In a robotic mower, the cutting motor hangs in a cup that moves up and down through a hole in the housing. This piece seals the gap round the cup.

Datum: cup's axis; z = 0 at the top of the housing's collar.

- Collar: outer radius 33.3 mm, free to be gripped over the 12 mm below z 0. There is room round it for a cable tie.
- The cup hangs from a plate, whose underside is at z 84 in the top position and z 54 in the lowest.
- Under the plate, the cup's radius is 29.7 mm. A ring round it leaves a slot 1.25 to 1.4 mm wide and 7 mm deep.
- Guide parts outside leave 42 mm of radius free.
- It must not hold the cup up: only its weight of about 12 N lowers it.
- Water, grass sap, outdoor heat and cold.
- Quantity: 20,000 a year.

A 30 mm stroke in a free length of 73 mm calls for folds, since a plain sleeve would buckle against the cup. I use five, in EPDM, which stands weather and stays soft in the cold. The folds' walls are 1.2 mm measured level, which leaves the sloping flanks only 0.9 mm thick, and the topmost one 0.7 mm at its thinnest, so that the folds give way under the cup's weight.

The folds run between 32.5 mm inside and 40.2 mm outside radius. In the lowest position each flank lies flatter and needs about 2.3 mm more radius, which crest and valley share between the cup and the guide parts.

Both ends are plain cuffs, 1.5 mm thick. The lower one is slightly smaller than the collar and long enough for a tie. The upper one is squeezed in the slot and needs no other part.

The piece is pressed round a mandrel and stripped off it over the upper end. There the valleys must pass crests of 39 mm, a stretch of 20 %, which the rubber allows.

CAD program (build123d, mm):

```python
"""Bellows, round the cup's axis. Heights are above the ground: the top of the housing's collar, z = 0 in the brief, lies at z = 109 here."""

import math
from build123d import *

WALL = 3.0
RIB_DRAFT = 0.6
CUP_Z = 83
CARRIER_TOP = 196
CUP_R, WELL_COLLAR_R, WELL_COLLAR_Z = 28.6, 33.5, 109
BELLOWS_R, BELLOWS_FOLDS, BELLOWS_WALL, CUFF, CUFF_WALL = (32.5, 39.5), 5, 1.2, 9, 1.5


def rise(run, angle):
    return run * math.tan(math.radians(angle))


def cup_r(z):
    return CUP_R + rise(z - CUP_Z, RIB_DRAFT)


def bellows_line():
    """The inside of the bellows (r, z), from the tub's collar up to the carrier's plate."""
    low, high = WELL_COLLAR_Z + 1, CARRIER_TOP - WALL - CUFF - 1
    pitch = (high - low) / BELLOWS_FOLDS
    folds = [(BELLOWS_R[k % 2] - 0.5 * (k % 2), low + k * pitch / 2) for k in range(1, 2 * BELLOWS_FOLDS)]
    return [(WELL_COLLAR_R - 0.3, low - CUFF - 1), (WELL_COLLAR_R - 0.3, low), *folds, (cup_r(high) - 0.1, high), (cup_r(high) - 0.1, high + CUFF + 0.5)]


line = bellows_line()
walls = [CUFF_WALL] * 2 + [BELLOWS_WALL] * (len(line) - 4) + [CUFF_WALL] * 2
with BuildPart() as bellows:
    with BuildSketch(Plane.XZ):
        Polygon(*((r + wall, z) for (r, z), wall in zip(line, walls)), *line[::-1], align=None)
    revolve(axis=Axis.Z)

result = bellows.part
```
